Could you design the swinging handle frame for a small plug-in module? It folds up over the module's nose, and swings 90 degrees forwards and down to unlock it and pull it out.

Take the front face as y = 0 and the underside as z = 0. The frame turns about y = 0.95, z = 0.45 in a single central bearing, 1.0 in bore and 2.4 wide. On both sides of that, from x = 3.2 to 4.5, a straight 0.9 round bar has to work a latch. Shut, this bar is at y = -0.75, z = -0.55.

The finger grip, 9.5 long, is centred at y = 1.6, z = 10.05 when shut, and joins the frame's ends. Fibre plugs fill the front out to x = ±5.47. Neighbouring modules stand at 14.25 pitch.

A finger may press 10 N down on the open grip. The grip snaps over a nub, so the frame must give by 0.2. Quantity: 500,000 yearly.

One length of hard-drawn 304 stainless wire can be hinge, latch bar, legs and grip core together, and a wire former makes it without waste. The latch asks for 0.9, and the load agrees. With 10 N on the open grip, each leg sees 5 N x 10.6 mm = 53 N·mm, which is 740 MPa; in 0.7 wire it would be 1,570 and the legs would stay bent.

The middle of the lower bar is cranked by 1.97 to form the hinge, so the bar beside it swings round the bearing and drives the latch. The legs stand 12.7 apart between centres. That clears the plugs by about 0.4 a side and makes the frame 13.6 wide, inside the pitch.

Above the legs the arms lean back 40 degrees to bring the grip over the nose. All ten bends share a centreline radius of 1.1, so one forming tool does them all. The two ends meet inside the grip with a gap of 0.4.

The part in CadQuery (millimetres):

```python
"""Bail."""

from math import cos, hypot, radians, sin, tan
import cadquery as cq

WIRE, WIRE_R, BAIL_W, BAIL_Y, BAIL_Z = 0.9, 1.1, 12.7, -0.75, -0.55
KNEE_H = 7.8
LEAN = 40
ARM_L = 3.65
HINGE_Y, HINGE_Z, HINGE_L, CRANK_ANGLE, END_GAP = 0.95, 0.45, 3.7, 75, 0.4
GRIP_Y, GRIP_Z = BAIL_Y + ARM_L * sin(radians(LEAN)), BAIL_Z + KNEE_H + ARM_L * cos(radians(LEAN))
CRANK_Y, CRANK_Z = HINGE_Y - BAIL_Y, HINGE_Z - BAIL_Z
CRANK = hypot(CRANK_Y, CRANK_Z)


def bail_corners():
    """The wire's path from one end to the other."""
    half = [(END_GAP / 2, GRIP_Y, GRIP_Z), (BAIL_W / 2, GRIP_Y, GRIP_Z), (BAIL_W / 2, BAIL_Y, BAIL_Z + KNEE_H), (BAIL_W / 2, BAIL_Y, BAIL_Z),
            (HINGE_L / 2 + CRANK / tan(radians(CRANK_ANGLE)), BAIL_Y, BAIL_Z), (HINGE_L / 2, HINGE_Y, HINGE_Z)]
    return [cq.Vector(*p) for p in half] + [cq.Vector(-x, y, z) for x, y, z in reversed(half)]


def rounded_path(points, radius):
    """A polyline through the points, with an arc at each inner corner."""
    edges, start = [], points[0]
    for before, corner, after in zip(points, points[1:], points[2:]):
        u, v = (before - corner).normalized(), (after - corner).normalized()
        half_angle = u.getAngle(v) / 2
        setback = radius / tan(half_angle)
        arc_start, arc_end = corner + u * setback, corner + v * setback
        arc_mid = corner + (u + v).normalized() * (radius / sin(half_angle) - radius)
        edges.append(cq.Edge.makeLine(start, arc_start))
        edges.append(cq.Edge.makeThreePointArc(arc_start, arc_mid, arc_end))
        start = arc_end
    edges.append(cq.Edge.makeLine(start, points[-1]))
    return cq.Wire.assembleEdges(edges)


path = rounded_path(bail_corners(), WIRE_R)
bail = cq.Workplane("YZ", origin=bail_corners()[0].toTuple()).circle(WIRE / 2).sweep(path)

result = bail
```
